A small motor has to hang under the deck of a laboratory sampler and spin a magnet disc above it. Design what carries the motor. Origin on the motor's axis.

Two plastic bosses, 6.4 across, point down at x = ±38, y = 0, and take 2.9 mm tapping screws from below. The motor is 24.4 in diameter with its shaft upward. It has a 7 mm pilot, 1.5 high, and two M3 threads at x = ±8.5, 5 deep. The magnet disc's hub, 14 in diameter, turns 4.5 above the motor's face, and screw heads must pass under it.

Motor and disc weigh about 70 g together. They run at 1,500 rpm with at most 0.03 N m. The air can be damp. 600 a year.

The load is tiny, so stiffness and height decide. The space under the hub is 4.5, and a flat 2 mm steel plate with M3 button heads, 1.65 high, uses 3.65 of it.

The plate is 90 x 26 with 3 mm corners, a little wider than the motor. Over the 76 mm between bosses it has a stiffness of 48EI/L³, about 390 N/mm before the holes are counted. With 70 g that puts its resonance near 370 Hz, far above the 25 Hz of the running motor.

The centre hole is 7.3, so the motor's pilot sets the position. The four screw holes are 3.4 and lie on the same line. M3 x 6 screws then reach 4 into the motor's 5 mm threads.

Laser cutting gives the whole shape with no bend. The blank is tumbled to take off its edges and zinc-plated against damp.

The model, in build123d:

```python
"""Stirrer plate."""

from build123d import *

SHEET = 2
CLEAR = {2.2: 2.6, 2.9: 3.3, 3: 3.4, 4: 4.5, 4.2: 4.6, 6: 6.6}  # screw: clearance hole
SMALL_MOTOR_HOLES, SMALL_MOTOR_PILOT = 17, 7
STIRRER_PLATE = (90, 26)
STIRRER_BOSS_X = 38
CUT = Mode.SUBTRACT

with BuildPart() as plate:
    with BuildSketch():
        RectangleRounded(*STIRRER_PLATE, 3)
        Circle(SMALL_MOTOR_PILOT / 2 + 0.15, mode=CUT)
        with GridLocations(SMALL_MOTOR_HOLES, 0, 2, 1), Locations((0, 0)):
            Circle(CLEAR[3] / 2, mode=CUT)
        with GridLocations(2 * STIRRER_BOSS_X, 0, 2, 1):
            Circle(CLEAR[3] / 2, mode=CUT)
    extrude(amount=SHEET)

result = plate.part
```
